- Splits a delivery robot's lower bay into a left and a right half. Staff slide it out forward when both doors are open.
- Datum: the robot's middle on the deck; y back, z up.
- Tub: floor at z 29, back wall at y 157, inner corners of radius 19. A groove in the back wall is 3.2 mm wide.
- The floor's front rim has a notch 3.8 mm wide and 3 mm deep, open to the front and ending at y -232.5.
- A fork under the ceiling, at y -218, has a slot 3.8 mm wide from z 306 to 315.5.
- A trim strip crosses the way out at z 315. 10 kg in the upper bay lower it by 1 mm.
- An ABS nose strip sits on the front edge at y -247.5, z 160, leaning back 1.7 degrees. It has two slots of 3.2 x 20.2 mm, 160 mm apart.
- Goods push sideways with 10 N.
- Washed often; 3,000 a year.

The grooves ask for a flat sheet of 3 mm, and the nose strip is ABS, so ABS sheet lets the two be solvent-welded. It bears washing, and a laser with fume extraction cuts the outline in one pass without tooling.

The sheet must stand without screws. Its back edge sits in the tub's groove. A toe 18 mm long drops 3 mm into the floor's notch, and the top edge stands about 8 mm deep in the fork. So it is held sideways at the back and at both front corners, which is ample for 10 N.

The top is at z 314, 1 mm under the trim strip, so that the sheet slides out level while the upper bay is empty. With 10 kg up there the strip comes down to z 314 and no gap is left: the sheet rubs or jams, and the need to slide it out is missed. Its top must come down by 1 mm, to z 313. That leaves 1 mm under the loaded strip, and the sheet still stands about 7 mm deep in the fork. Both back corners have a radius of 22 mm, to clear the tub's 19 mm. The front edge leans like the nose and has two tenons, 20 mm long and 3 mm proud, which fill the strip's slots.

The part in FreeCAD (millimetres):

```python
"""Lower divider, drawn flat about the brief's datum: x runs back, y up, and z across the sheet from its middle."""

import math
import FreeCAD as App
import Part
from FreeCAD import Vector

WALL = 3
BAND_BOTTOM = 553
DECK_TOP = 238
LINER_BACK = 160
LINER_FLOOR = 26
LINER_R = 22
DIVIDER_T = 3
DIVIDER_TOP = BAND_BOTTOM - DECK_TOP - 1
DIVIDER_TOE = 18
NOSE_Z = 160
NOSE_TENON = 20
NOSE_TENON_PITCH = 160
NOSE_PLACES = [(-247.5, 1.7), (-229, 4.7)]  # y and lean of the front edge, for the lower and the upper bay: the nose strip on it lies 2 mm behind ribs inside the shut doors


def slope(degrees):
    return math.tan(math.radians(degrees))


def divider_edge(tier, z):
    """A point of the divider's front edge."""
    y, lean = NOSE_PLACES[tier]
    return y + (z - NOSE_Z) * slope(lean), z


tier = 0

floor, back, toe = LINER_FLOOR + WALL, LINER_BACK - WALL, divider_edge(tier, LINER_FLOOR)
corner = [(back, 238), (back - 50, DIVIDER_TOP)] if tier else [(back, DIVIDER_TOP)]
outline = [toe, (toe[0] + DIVIDER_TOE, LINER_FLOOR), (toe[0] + DIVIDER_TOE, floor), (back, floor), *corner, divider_edge(tier, DIVIDER_TOP), toe]
wire = Part.makePolygon([Vector(x, y, -DIVIDER_T / 2) for x, y in outline])
sheet = Part.Face(wire).extrude(Vector(0, 0, DIVIDER_T))
corners = [
    e for e in sheet.Edges
    if e.BoundBox.ZLength > DIVIDER_T / 2 and (e.CenterOfMass.x > 0 or e.CenterOfMass.y > NOSE_Z)
]
sheet = sheet.makeFillet(LINER_R, corners)

nose = App.Placement(Vector(*divider_edge(tier, NOSE_Z), 0), App.Rotation(Vector(0, 0, 1), -NOSE_PLACES[tier][1]))
tenons = []
for y in (-NOSE_TENON_PITCH / 2, NOSE_TENON_PITCH / 2):
    tenon = Part.makeBox(2 * DIVIDER_T, NOSE_TENON, DIVIDER_T, Vector(-DIVIDER_T, y - NOSE_TENON / 2, -DIVIDER_T / 2))
    tenons.append(tenon.transformed(nose.toMatrix()))

result = sheet.multiFuse(tenons).removeSplitter()
Part.show(result)
```
